Two M8 screws clamp the rear of a carbon fibre leaf spring up against the ankle of a prosthetic foot. Their heads must not bite into the laminate.

Origin: the leg's axis on the spring's seat; x forward, mm.

1. Screws at x = -17, y = ±12.5, with flanges 17.8 across, each clamping about 15.6 kN.
2. Dowels of 4 diameter at x = -28, y = ±8 end 1.4 below the spring and must not stand out of this part.
3. The spring is 57 wide and ends at x = -34.5, with corners of 16 radius. It bends ahead of x = 10 and should be left free there.
4. A rubber block is bonded to the lower face, so that face should be as large as the spring allows.
5. The screws lose thread with every millimetre here: 2.5 thick at most.
6. Rain and road water reach it. 1,000 a year.

A flat sheet between flange and laminate is enough, so the part is laser cut from 316 stainless, which stands the wet, and tumbled to take off the burrs. At 1.52 mm it just covers the dowels' ends and stays well inside the 2.5 mm that the screws allow.

The plate matches the spring's full 57 mm width and its rear corners of 16 mm radius, which gives the rubber its bonding area. Its front edge lies at x = -5. That is 3.1 mm ahead of the screw flanges and 15 mm behind the place where the spring starts to bend.

The screw holes are 9 mm and the dowel holes 4.4 mm. Both are loose, so the plate drops onto the stack without forcing.

CAD program (FreeCAD, mm):

```python
"""Backing plate. z = 0 is its lower face, 7.52 below the spring's seat; x and y are as in the brief."""

import FreeCAD as App
import Part
from FreeCAD import Vector

WIDTH = 57
KEEL_REAR = -34.5
KEEL_REAR_R = 16
ANKLE_BOLT_X = -17
ANKLE_BOLT_Y = 12.5
DOWEL_X, DOWEL_Y = -28, 8
DOWEL_CLEAR_D = 4.4
PLATE_T, PLATE_FRONT, PLATE_CORNER_R = 1.52, -5, 1
PLATE_HOLE_D = 9
ANKLE_BOLTS = [(ANKLE_BOLT_X, y) for y in (-ANKLE_BOLT_Y, ANKLE_BOLT_Y)]
DOWELS = [(DOWEL_X, y) for y in (-DOWEL_Y, DOWEL_Y)]


def upright_edges(shape, x):
    return [
        e
        for e in shape.Edges
        if e.BoundBox.ZLength > PLATE_T / 2 and abs(e.CenterOfMass.x - x) < 0.01
    ]


def plate_blank(front_r):
    blank = Part.makeBox(
        PLATE_FRONT - KEEL_REAR, WIDTH, PLATE_T, Vector(KEEL_REAR, -WIDTH / 2, 0)
    )
    blank = blank.makeFillet(KEEL_REAR_R, upright_edges(blank, KEEL_REAR))
    return blank.makeFillet(front_r, upright_edges(blank, PLATE_FRONT))


plate = plate_blank(PLATE_CORNER_R)
holes = [
    Part.makeCylinder(d / 2, PLATE_T + 2, Vector(x, y, -1))
    for points, d in ((ANKLE_BOLTS, PLATE_HOLE_D), (DOWELS, DOWEL_CLEAR_D))
    for x, y in points
]
plate = plate.cut(holes)

result = plate
Part.show(result)
```
